On a survey catamaran, the posts that carry the propulsion units lift off by hand. Each stands on a pin that drops into the boat's side rail; this part receives the pin.

- Datum: the rail's top face. The rail is stainless tube, 30 mm square with a 1.5 mm wall, with a 24 mm hole straight through top and bottom.
- The pin is 19.94 mm in diameter and reaches 35 mm below the datum.
- A flat base plate rests on the rail's top, so nothing may stand proud of it.
- The pin brings 74 N m of bending. The post's load acts 370 mm above the rail, and the post must not rock visibly there.
- It is put together and taken apart at every outing, in salt and sand.
- The rail is weakened by its hole, and this part should make that good.
- 20 a year.

In the bare rail the pin would bear on two 1.5 mm edges: 74,000 / 28.5 = 2.6 kN on 20 x 1.5 mm is 87 MPa, and sandy edges would soon wear. A sleeve through the full 30 mm spreads it. The peak pressure falls to 6 x 74,000 / (30² x 20) = 25 MPa.

It is turned from 316 tube, 23.9 mm outside to drop into the rail's hole. Both outer edges have a 1 mm chamfer that takes a weld, which is dressed flush for the base plate. Welded at top and bottom, the sleeve ties the rail's two cut walls together again.

The bore is 20 mm, reamed only after welding, because the weld's shrinkage would spoil it. The pin's 0.06 mm of play over 30 mm lets the post move about 0.7 mm each way at 370 mm height, 1.5 mm from side to side. That can be seen, so the part as drawn misses this need. Sleeve and pin must both reach 30 mm deeper, below the rail, and the pin must be turned to 19.97 mm: 0.03 / 60 x 370 = 0.2 mm each way, 0.4 mm from side to side. Such a pin still slides in by hand, if sand is rinsed off first. A small countersink at the top leads the pin in.

The model, in CadQuery:

```python
"""Post socket. It closes the rail again where the post stands."""

import cadquery as cq

RAIL = 30
POST_SOCKET_HOLE, POST_SOCKET_BORE, POST_SOCKET_CHAMFER = 24, 20, 1  # a socket is welded through the rail, and reamed H7
POST_SOCKET_D = POST_SOCKET_HOLE - 0.1

result = (
    cq.Workplane("XY")
    .circle(POST_SOCKET_D / 2)
    .extrude(-RAIL)
    .edges("%CIRCLE")
    .chamfer(POST_SOCKET_CHAMFER)  # welded at both ends and dressed flush
    .faces(">Z")
    .workplane(origin=(0, 0, 0))
    .cskHole(POST_SOCKET_BORE, POST_SOCKET_BORE + 1, 90)
)
```
